- Two of these hold a 7 kg battery down on the floor of a tracked robot.
- Datum: the battery's middle, on the floor's top face.
- Battery: 240 mm wide, upper edges rounded to 4 mm. Across its lid runs a groove for each strap, 25.6 mm wide, one 32 mm before the middle and one 45 mm behind it; the groove's bottom is 128 mm above the battery's underside.
- Underneath is a foam strip, 6 mm thick when free. It should be pressed to 4 mm, so that the battery can't rattle.
- Floor: M6 threads at 137 mm left and right, in line with the middle of each groove.
- Room: 152 mm to each side.
- Load: jolts of twice the battery's weight, about 137 N upward. The front strap lies nearer the middle and takes 137 × 45 / 77 = 80 N of it. Each strap also holds the battery sideways.
- The battery is changed from above.
- 40 a year.

The squeeze on the foam must come out right without adjustment, so the strap is a rigid hat rather than a webbing belt. The groove's bottom should end up 4 + 128 = 132 mm above the floor, and that is the hat's inside height. With its feet screwed down, the foam is at 4 mm.

It is 3 mm 5052 sheet, 25 mm wide to lie in the groove. Spread over 240 mm, the jolt gives 80 × 240 / 8 / 37.5 = 64 MPa in the front strap.

The legs stand 240 mm apart inside and hold the battery sideways. Their inner bends have a 3 mm radius, so they clear the battery's 4 mm edges. The feet reach out to 147 mm, within the room, and have 6.6 mm holes at 137 mm, where a screw head clears the bend and a key comes straight down.

The blank is laser-cut with its holes. The feet are folded first, then the legs.

The model, in FreeCAD:

```python
"""Battery strap. A hat, built upside down about its own middle: its top lies at z = 0, and its feet meet the floor at z = 135."""

import FreeCAD as App
import Part
from FreeCAD import Vector

SIDES = (1, -1)  # the foot at +x, then the one at -x
CLEAR = {3: 3.4, 4: 4.5, 5: 5.5, 6: 6.6, 8: 9, 10: 11}  # ISO 273 clearance holes
SHEET = 3
FLOOR_Z = 70
PAD_T, PAD_SQUEEZE = 6, 2  # foam under the battery: its free thickness, and how far it is pressed
FLOOR_TOP = FLOOR_Z + SHEET
BATTERY = (240, 150, 130)
BATTERY_Z = FLOOR_TOP + PAD_T - PAD_SQUEEZE
STRAP_W = 25
STRAP_T = SHEET
STRAP_FOOT = 24
STRAP_SCREW = 14
STRAP_SINK = 2
STRAP_H = BATTERY_Z + BATTERY[2] - STRAP_SINK + STRAP_T - FLOOR_TOP
STRAP_X = BATTERY[0] / 2 + STRAP_T + STRAP_SCREW

half, top = BATTERY[0] / 2 + STRAP_T, STRAP_H - STRAP_T
points = [(half, 0), (half, top), (half + STRAP_FOOT, top), (half + STRAP_FOOT, STRAP_H), (half - STRAP_T, STRAP_H),
          (half - STRAP_T, STRAP_T)]
points += [(-x, z) for x, z in reversed(points)]
profile = Part.makePolygon([Vector(x, -STRAP_W / 2, z) for x, z in points + points[:1]])
part = Part.Face(profile).extrude(Vector(0, STRAP_W, 0))

for (x, z), radius in [((half, 0), 2), ((half, top), 1), ((half - STRAP_T, STRAP_H), 2), ((half - STRAP_T, STRAP_T), 1)]:
    corners = [Vector(s * x, 0, z) for s in SIDES]
    edges = [e for e in part.Edges if any(e.CenterOfMass.distanceToPoint(c) < 0.001 for c in corners)]
    part = part.makeFillet(radius * STRAP_T, edges)

for s in SIDES:
    part = part.cut(Part.makeCylinder(CLEAR[6] / 2, STRAP_H + 2, Vector(s * STRAP_X, 0, -1)))

result = part
Part.show(result)
```
